A micro servo turns the core of a small rotary oil valve. One part has to join the two shafts.

- Distances are from the servo's face, along the common axis.
- Servo output: a 20-tooth spline, 4.8 mm in diameter, reaching 3.2 mm.
- Valve core: a 6 mm stem whose end is a flat tongue, 2.5 mm thick, from 3.7 to 6.4 mm. The full stem begins there.
- The axes may be slightly out of line, and the servo must not push the core endways.
- Motion 40 degrees each way; torque 0.17 N m, 0.34 N m at stall. A few degrees of lost motion are acceptable.
- Neighbouring valves stand at 13 mm pitch.
- The servo is fitted after the valve, by sliding it up.
- 960 a year.

One end must grip and the other must float. I turn a brass sleeve, 9 mm in diameter and 6 mm long, broach the servo's spline through it, and mill a cross slot in the far end. Free-cutting brass suits all three cuts, and 9 mm leaves 4 mm between neighbours.

The sleeve stands 0.2 mm off the servo, so 3 mm of spline engages. The slot is 2.7 mm deep, which leaves 0.2 mm before the tongue and 0.2 mm before the stem's shoulder. The servo therefore can't press on the core.

The slot is 2.7 mm wide on a 2.5 mm tongue. That forgives a small offset and costs about 2 degrees of lost motion either way. At stall the tongue's two edges press with some 70 N each, which brass carries easily.

The part in FreeCAD (millimetres):

```python
"""Valve coupling. Goes on the servo's spline at the tooth that shuts the valve; its slot takes the core's tongue with play. z = 0 is the sleeve's end at the servo, 0.2 mm from the servo's face."""

import math
import FreeCAD as App
import Part
from FreeCAD import Vector

LEAD_IN = 0.3


def polar(r, angle):
    return Vector(r * math.cos(math.radians(angle)), r * math.sin(math.radians(angle)), 0)


VALVE_TONGUE = (2.5, 2.7)
MINI_SPLINE = (4.8, 20)
VALVE_COUPLING = (9, 6)


def spline(d=6, teeth=25):
    """A servo's spline; the standard one has 25 teeth."""
    points = [polar(d / 2 - 0.2 * (k % 2), 180 * k / teeth) for k in range(2 * teeth)]
    return Part.Face(Part.makePolygon(points + [points[0]]))


(d, length), slot = VALVE_COUPLING, VALVE_TONGUE[0] / 2 + 0.1

coupling = Part.makeCylinder(d / 2, length)
coupling = coupling.makeChamfer(LEAD_IN, [e for e in coupling.Edges if isinstance(e.Curve, Part.Circle)])
coupling = coupling.cut(spline(*MINI_SPLINE).extrude(Vector(0, 0, length)))
coupling = coupling.cut(Part.makeBox(2 * d, 2 * slot, VALVE_TONGUE[1], Vector(-d, -slot, length - VALVE_TONGUE[1])))

result = coupling
Part.show(result)
```
